A soft plastic antenna block hangs behind the tail of a small quadcopter. On rough ground, stones and stubble can catch it from below. We need a guard under it.

- Datum: midpoint between the two M3 tail screws, which are 24 mm apart. The guard bolts flat against the deck's underside with these screws, which enter from below.
- The block lies 7 to 15 mm behind the screw line, with its underside 3 mm above the mounting face.
- Guard the middle 12 mm of its width, back to at least 12 mm. Stay within 15 mm, so that the guard itself catches nothing.
- It sees only rubs and light knocks.
- Weight at the tail counts.
- Make 600 a year.

Light rubs need a hard face, not a deep section, so 1.5 mm phenolic laminate will do. It is routed in one set-up, with the rim and the hole mouths eased on the lower face, where the ground and the screws come.

Two 3.2 mm holes, 24 mm apart, sit in ears of 3.5 mm radius. From there the outline tapers back to a blunt end 12.5 mm behind the screws, with 3 mm corners that slide over stubble. The last 2.5 mm of the block stays uncovered, which keeps the lip from being the first thing to snag. The front edge runs almost straight between the ears. The whole piece is 31 by 16 mm.

The part in CadQuery (millimetres):

```python
"""Lip plate, drawn upside down: the face at z = 0 bolts against the deck, and the eased lower face is on top.
The origin is the midpoint between the tail screws; +y points backward."""

import math
import cadquery as cq

lip_t = 1.5
plate_chamfer = 0.3
lead_in = 0.3  # where a screw enters a hole
m3_hole = 3.2
ear_r = 3.5
tail_x = 12
lip_rim = [(0, -14, -11), (tail_x, 0, ear_r), (7, 9.5, 3)]  # right half, from the midpoint between the tail screws


def mirrored(turns):
    """The turns of a whole outline, from those of its right half."""
    return turns + [(-x, y, r) for x, y, r in reversed(turns) if x]


def outline(turns):
    """A closed profile of arcs (x, y, radius) and their tangents, anticlockwise; hollow arcs have a negative radius."""
    runs = []
    for (x0, y0, r0), (x1, y1, r1) in zip(turns, turns[1:] + turns[:1]):
        heading = math.atan2(y1 - y0, x1 - x0) - math.asin((r1 - r0) / math.hypot(x1 - x0, y1 - y0))
        out_x, out_y = math.sin(heading), -math.cos(heading)
        runs.append(((x0 + out_x * r0, y0 + out_y * r0), (x1 + out_x * r1, y1 + out_y * r1)))
    profile = cq.Workplane("XY").moveTo(*runs[0][0])
    for (_, end), (following, _) in zip(runs, runs[1:] + runs[:1]):
        profile = profile.lineTo(*end).tangentArcPoint(following, relative=False)
    return profile.close()


result = (
    outline(mirrored(lip_rim))
    .extrude(lip_t)
    .faces(">Z")
    .edges()
    .chamfer(plate_chamfer)
    .faces(">Z")
    .workplane(origin=(0, 0, 0))
    .pushPoints([(-tail_x, 0), (tail_x, 0)])
    .cskHole(m3_hole, m3_hole + 2 * lead_in, 90)
)
```
